Carried by a switch's slide, this part keeps a plug-in box from leaving or joining its busway at ON. Datum: the back plate's inner face, and the slide's centre at OFF.

The slide's flat underside is 113.5 up and reaches 23 either side of its centreline. A window 10 x 18 in its middle stays free. ON is 34.6 along; the slide can overrun by 5.0 past OFF and 1.9 past ON.

The 2 mm back plate has a slot 59.5 x 4.5, centred 15.7 toward ON and 56 off the centreline. Then comes a 7 mm gap and the busway's flange, 20 deep, with an 8 x 60 slot in line and 20 clear behind. At OFF the part must pass it freely. The breaker's side is 52.5 off the centreline.

Someone may tug the box with 300 N. Cover the plate's slot where possible. 3,000 a year, indoors.

One 3 mm S235 sheet, laser-cut, bent once and zinc plated, reaches from the slide, past the breaker and through two slots.

An arm 40 mm wide lies under the slide. It starts 12 mm from the centreline, clear of the window, and is welded there. The other leg hangs at 56 mm, 2 mm off the breaker, and narrows to a 16 mm neck for the slots.

The toe reaches 30 mm beyond the neck toward ON, 1.5 mm behind the flange. At OFF it lies within the slot. After about 8 mm of travel it starts to hook.

A 300 N tug bends the arm over 33 mm: 300 x 33 / 60 mm³ = 165 MPa, before any twist, so this needs a test.

A foot 103 mm long runs 1 mm above the back plate, and rests on it if the arm gives that far. It covers the slot's length at every position, but leaves 0.75 mm open on each side.

The part in CadQuery (millimetres):

```python
"""Interlock bar. It hangs from the slide through the back plate. At OFF its toe passes a slot 8 x 60 in the busway's flange;
toward ON it runs behind the flange, so that the box can be neither pulled off nor pushed on.
z = 0 is 136.5 above the back plate's inner face, and x = y = 0 is the slide's centre; ON lies toward -X."""

from math import radians
import cadquery as cq

BACK_T = 2
BACK = 54  # height of the back plate's outer face in the whole box
FLOOR = BACK + BACK_T
BUS_H = 20
STANDOFF = 7
QUARTER = 90
RESET = 8
SPARE = 5  # degrees that lever and slide go past ON and RESET, for play and for the frame's setting
SUPPORT_H = 12
BREAKER_Z = FLOOR + SUPPORT_H
RIB_H = 81
FRAME_H = 46
FRAME_T = 2.5
FRAME_Z = BREAKER_Z + RIB_H + FRAME_H - FRAME_T  # underside of the plate that the slide runs under, here z = 0
MODULE = 2
TEETH = 22
PITCH_R = MODULE * TEETH / 2
SLIDE_L = 54
SLIDE_DROP = 23
TRACK = SLIDE_L + PITCH_R * radians(QUARTER + RESET + 2 * SPARE)
BAR_Y, BAR_T, NECK_W, TOE_L, TOE_H = 56, 3, 16, 30, 12  # the interlock bar

arm, floor = -SLIDE_DROP - BAR_T / 2, FLOOR - FRAME_Z
toe, tip = floor - BACK_T - STANDOFF - BUS_H - 1.5, -NECK_W / 2 - TOE_L
inner, outer = BAR_Y - BAR_T / 2, BAR_Y + BAR_T / 2

# the folded sheet; the inside radius is its thickness
sheet = (
    cq.Workplane("YZ")
    .moveTo(12, arm + BAR_T / 2)
    .lineTo(outer - 2 * BAR_T, arm + BAR_T / 2)
    .tangentArcPoint((2 * BAR_T, -2 * BAR_T))
    .lineTo(outer, toe - TOE_H)
    .lineTo(inner, toe - TOE_H)
    .lineTo(inner, arm - BAR_T / 2 - BAR_T)
    .tangentArcPoint((-BAR_T, BAR_T))
    .lineTo(12, arm - BAR_T / 2)
    .close()
    .extrude(TRACK, both=True)
)

# the foot covers the back plate's slot, and passes a pull into the plate
foot = TRACK - SLIDE_L + NECK_W / 2 + 2
outline = (
    cq.Workplane("XZ")
    .polyline([
        (20, 0), (-20, 0), (-20, floor + 11), (-foot, floor + 11), (-foot, floor + 1), (-NECK_W / 2, floor + 1),
        (-NECK_W / 2, toe), (tip + 8, toe), (tip, toe - 3), (tip, toe - TOE_H), (NECK_W / 2, toe - TOE_H),
        (NECK_W / 2, floor + 1), (foot, floor + 1), (foot, floor + 11), (20, floor + 11),
    ])
    .close()
    .extrude(-2 * BAR_Y)
    .edges("|Y")
    .fillet(1.5)
)

result = sheet.intersect(outline)
```
